Each link of a climbing snake robot is one servo, and each must sit a quarter turn from the one before. Design the piece between the servo's far end and the bracket ahead of it. Seventy are needed a year.

Measure from the centre of the servo's end face, with y across its width and z along its output axis.
- Servo: 28.5 mm wide. Each flank has two M2.5 threads, 3 mm deep, 3.25 mm behind the end face at z ±6.
- Bracket: 2 mm sheet whose rear face lies 3.75 mm ahead of the end face. It has 2.7 mm holes at y ±11.5, z ±6, an 8.2 mm centre hole, and reamed 2.53 mm holes at y ±11.5, z = 0. Each bracket is reamed with its own mount screwed on, and the two are numbered as a pair.
- Moving teeth pass behind: reach no more than 7 mm back along the servo.
- Load: up to 110 N sideways, a 400 N straight pull, and 5 N m of twist about the body line.
- Dry indoor use; weight counts.

Only 3.75 mm lies between servo and bracket, and it must hold threads, so I mill the piece from 6061-T6 flat bar. A 5 mm screw through the 2 mm bracket gets 3 mm of thread and stops short of the servo.

Two legs reach 6.75 mm back along the flanks, with 0.1 mm of play over the servo's width. Their outer faces stand 2.5 mm off each flank. A 5 mm screw then engages by 2.5 mm, one diameter, and ends 0.5 mm above the floor of the hole.

The twist should not depend on friction. Two press-fit holes for 2.5 mm dowels lie between the screws, 23 mm apart: 5 N m / 23 mm = 217 N each. The 8 mm pilot has 0.2 mm of play, and centres the bracket to 0.1 mm while the two are screwed together for reaming. From then on the dowels bring it back to that place, with 0.03 mm of play.

The part is 18 mm high at the screws and cut to an 11 mm waist between them, with a 6 mm window in the middle, to save weight.

The part in build123d (millimetres):

```python
"""Quarter-turn mount. Grips the servo's far end by its side holes, and carries the bracket of the joint before.

The origin is on the servo's output axis, and x runs back along the servo: the centre of its end face is at x = -35.25.
"""

from build123d import *

PITCH = 70
BODY_R = 28
M25 = 2.5
M25_CLEAR = 2.7
SERVO_L = 46.5
SERVO_W = 28.5
SERVO_NOSE = 11.25
SERVO_END = SERVO_NOSE - SERVO_L
SIDE_X = (-8, -32)
SIDE_Z = 6
PILOT_D = 8
PILOT_H = 1.8
SHEET = 2
BASE_X = 29
BASE_HOLES = (12, 23)  # spacing along z, and along y
WINDOW_D = 6
SIDE_GRIP = 2.5  # under a 5 mm screw: one diameter engages, and the tip stays 0.5 off the hole's floor
MOUNT_H, MOUNT_FLANGE, MOUNT_TIP, MOUNT_PLAY, MOUNT_LEAD = 18, SIDE_GRIP, -28.5, 0.1, 0.4
WAIST_H, WAIST_R, WAIST_L = 11, 6, 4  # the mount is cut away between its screws
MOUNT_X = BASE_X + SHEET - PITCH
MOUNT_W = SERVO_W + 2 * MOUNT_FLANGE
BASE_DOWEL_D = 2.5
DOWEL_TIGHT = 0.02
DOWEL_LEAD = 0.3
BASE_DOWEL_Z = BASE_HOLES[1] / 2
FAR = 4 * BODY_R  # longer than any piece of the robot, for cuts that go right through
SIDES = (1, -1)


def across_x(x):
    """A sketch plane square to the body line: its x and y are the frame's y and z."""
    return Plane.YZ.offset(x)


def across_y(y):
    """A sketch plane facing +y: its x and y are the frame's z and x."""
    return Plane.ZX.offset(y)


with BuildPart() as mount:
    with BuildSketch() as section:
        with Locations((MOUNT_X, 0)):
            Rectangle(MOUNT_TIP - MOUNT_X, MOUNT_W, align=(Align.MIN, Align.CENTER))
        with Locations((SERVO_END, 0)):
            Rectangle(FAR, SERVO_W + MOUNT_PLAY, align=(Align.MIN, Align.CENTER), mode=Mode.SUBTRACT)
        chamfer(section.vertices().group_by(Axis.X)[-1].sort_by(Axis.Y)[1:3], MOUNT_LEAD)
    extrude(amount=MOUNT_H / 2, both=True)
    with BuildSketch(across_x(MOUNT_X)):
        with GridLocations(0, WAIST_H + 2 * WAIST_R, 1, 2):
            SlotCenterToCenter(WAIST_L, 2 * WAIST_R)
    extrude(amount=SERVO_END - MOUNT_X, mode=Mode.SUBTRACT)
    with BuildSketch(across_x(MOUNT_X)):  # pilot for the bracket
        Circle(PILOT_D / 2)
    extrude(amount=-PILOT_H)
    chamfer(mount.edges().group_by(Axis.X)[0], MOUNT_LEAD)
    with BuildSketch(across_x(MOUNT_X)):  # tapped M2.5
        with GridLocations(*BASE_HOLES[::-1], 2, 2):
            Circle(M25 / 2)
    extrude(amount=SERVO_END - MOUNT_X, mode=Mode.SUBTRACT)
    with Locations(*[across_y(0) * Pos(s * SIDE_Z, SIDE_X[1]) for s in SIDES]):
        Cylinder(M25_CLEAR / 2, FAR, mode=Mode.SUBTRACT)
    with Locations(across_x(SERVO_END)):
        Hole(WINDOW_D / 2, BODY_R)
    with Locations(*[across_x(MOUNT_X) * Pos(X=s * BASE_DOWEL_Z) * Rot(X=180) for s in SIDES]):  # reamed
        CounterSinkHole((BASE_DOWEL_D - DOWEL_TIGHT) / 2, BASE_DOWEL_D / 2 + DOWEL_LEAD, SERVO_END - MOUNT_X, 90)

result = mount.part
```
